- Closes the underside of a treatment chair's seat and hides its mechanism. 1,200 a year, with modest tooling money.
- Datum: seat centre, top of the seat frame.
- Fixings: four M5 threads, 180 behind and 126 ahead, 270 to each side, on faces 21 below.
- Two actuators hang to 145 below, their motors reaching 232 to each side. One rod leaves to the rear, 112 to the left; the other to the front, 112 to the right.
- A column sleeve, 200 x 150 with 27 mm cut corners, is centred 45 behind. It enters from below as the seat sinks.
- The leg rest hangs 284 ahead when down; its steel frame is 430 wide.
- Four seat screws, 160 fore and aft and 200 to each side, are driven from below.
- It is wiped with disinfectant, and takes hand pressure only.

A part this size at 1,200 a year does not pay for an injection tool, so I vacuum form it in ABS with a 3 mm wall. The sides lean 4° so that it leaves the mould, and the openings are routed afterwards with 9 mm corners.

An upper band, 578 mm wide, carries the ledge for the four screws. Below it a belly about 200 mm deep takes in the actuators. Its sides start 255 mm from the centre, so after draft and wall they still clear the motors.

The column's opening is 204 x 154 mm, 2 mm clear of the sleeve all round. Slots 44 and 50 mm wide let the rods and cranks swing, and four 24 mm windows admit the screwdriver. At the front a cut 600 mm wide runs out through both sides, so that the whole edge ends at 256 mm, 28 mm clear of the hanging leg rest. A motor drives the leg rest, and a gap of less than 25 mm could crush a finger. A cut of 464 mm would clear the leg rest's frame, but would leave corners that run on to 281 mm, within 3 mm of the leg rest.

The part in CadQuery (millimetres):

```python
"""Shroud."""

import math
import cadquery as cq

SIDES = (-1, 1)
WALL = 3
CLEAR = {5: 5.5}
COLUMN_X = -45
SLEEVE, SLEEVE_CHAMFER = (200, 150), 27
FRAME_Y = 200
SEAT_SCREW_X = (-160, 160)
DRIVE_Y = 112
TAB_X, TAB_Y, LEDGE = (-180, 126), 270, 24  # the shroud's fixings
SHROUD_ENDS, SHROUD_DRAFT = (-283, 281), 4
SHROUD_BAND = [(-350, -38, 12), (-310, -38, 30), (-262, -98, 60), (-222, -122, 12), (-213, -LEDGE, 10), (240, -LEDGE, 10), (256, -35, 12), (320, -29, 12)]
SHROUD_CHEEK = [(-160, 20), (-76, -70, 50), (92, -92, 24), (118, 20)]
SHROUD_BELLY = [(-335, -15, 14), (-236, -146, 110), (-80, -188, 500), (24, -202, 22), (56, -170, 30), (196, -134, 26), (310, -12, 14)]
BAND_Y, BAND_EDGE, BELLY_Y, BELLY_EDGE, CHEEK_RISE, CHEEK_SLOPE, SHROUD_BLEND = 289, 6, 255, 12, 5, 20, 5


def polar(r, degrees):
    return r * math.cos(math.radians(degrees)), r * math.sin(math.radians(degrees))


HOLES = [(x, s * TAB_Y) for x in TAB_X for s in SIDES]
WINDOWS = [(-300, -205, DRIVE_Y, 44), (160, 300, -DRIVE_Y, 50), (256, 300, 0, 600),  # the front cut runs out through both sides
           *((x - 12, x + 12, s * FRAME_Y, 24) for x in SEAT_SCREW_X for s in SIDES)]
WINDOW_R = 9


def rounded(corners, inset=0):
    """A polygon of (x, y) or (x, y, radius) corners."""
    face = cq.Face.makeFromWires(cq.Wire.makePolygon([cq.Vector(*c[:2]) for c in corners], close=True))
    for x, y, r in (c for c in corners if len(c) > 2):
        corner = cq.selectors.NearestToPointSelector((x, y, 0)).filter(face.Vertices())
        face = face.fillet2D(r, corner)
    outline = face.outerWire()
    if inset:
        outline = outline.offset2D(-inset, "intersection")[0]
    return cq.Sketch().face(outline)


def octagon(inset, corner=2):
    """The column's section, with its chamfered corners."""
    x, y, c = SLEEVE[0] / 2 - inset, SLEEVE[1] / 2 - inset, SLEEVE_CHAMFER - inset * (2 - math.sqrt(2))
    quarter = [(x, y - c), (x - c, y)]
    half = quarter + [(-u, v) for u, v in quarter[::-1]]
    return rounded([(u, v, corner) for u, v in half + [(-u, -v) for u, v in half]])


def lobe(outline, half, edge, inset):
    profile = rounded([(outline[0][0], 30), *outline, (outline[-1][0], 30)], inset)
    draft = [(s * (half + z * math.tan(math.radians(SHROUD_DRAFT))), z) for s, z in ((1, -250), (1, 50), (-1, 50), (-1, -250))]
    return (
        cq.Workplane("XZ", origin=(0, half + 10, 0))
        .placeSketch(profile)
        .extrude(2 * (half + 10))
        .intersect(cq.Workplane("YZ", origin=(-400, 0, 0)).polyline(draft).close().extrude(800))
        .faces("<Y or >Y")
        .edges()
        .filter(lambda e: e.Center().z < 25)
        .fillet(edge)
    )


def shroud_body(inset):
    """The belly, the raised cheek, and the band with its rear post, each drafted and rounded."""
    band = lobe(SHROUD_BAND, BAND_Y - inset, BAND_EDGE - inset, inset)
    flank = cq.Plane(origin=(0, inset - BELLY_Y, 0), xDir=(1, 0, 0), normal=(0, *polar(1, 180 + SHROUD_DRAFT)))
    cheek = (
        cq.Workplane(flank)
        .placeSketch(rounded(SHROUD_CHEEK, inset * math.tan(math.radians(CHEEK_SLOPE / 2))))
        .extrude(CHEEK_RISE, taper=90 - CHEEK_SLOPE)
    )
    belly = lobe(SHROUD_BELLY, BELLY_Y - inset, BELLY_EDGE - inset, inset).union(cheek).union(cheek.mirror("XZ"))

    # the blend runs where the belly meets the band, away from the edges of either
    own_edges = cq.Compound.makeCompound(belly.edges().vals() + band.edges().vals())

    def is_joint(e):
        return cq.Vertex.makeVertex(*e.positionAt(0.5).toTuple()).distance(own_edges) > 1e-3

    return belly.union(band).edges().filter(is_joint).fillet(SHROUD_BLEND + inset)


shroud = (
    shroud_body(0)
    .cut(shroud_body(WALL))
    .intersect(
        cq.Workplane(origin=(SHROUD_ENDS[0], 0, -300))
        .box(SHROUD_ENDS[1] - SHROUD_ENDS[0], 700, 300, centered=(False, True, False))
    )
)

# column opening and windows
cutout = cq.Workplane(origin=(COLUMN_X, 0, -300)).placeSketch(octagon(-2, WINDOW_R)).extrude(600)
for x0, x1, y, width in WINDOWS:
    cutout = cutout.union(
        cq.Workplane(origin=((x0 + x1) / 2, y, 0)).box(x1 - x0, width, 600).edges("|Z").fillet(WINDOW_R)
    )

holes = cq.Workplane(origin=(0, 0, -LEDGE)).pushPoints(HOLES).circle(CLEAR[5] / 2).extrude(WALL + 1)

result = shroud.cut(cutout).cut(holes)
```
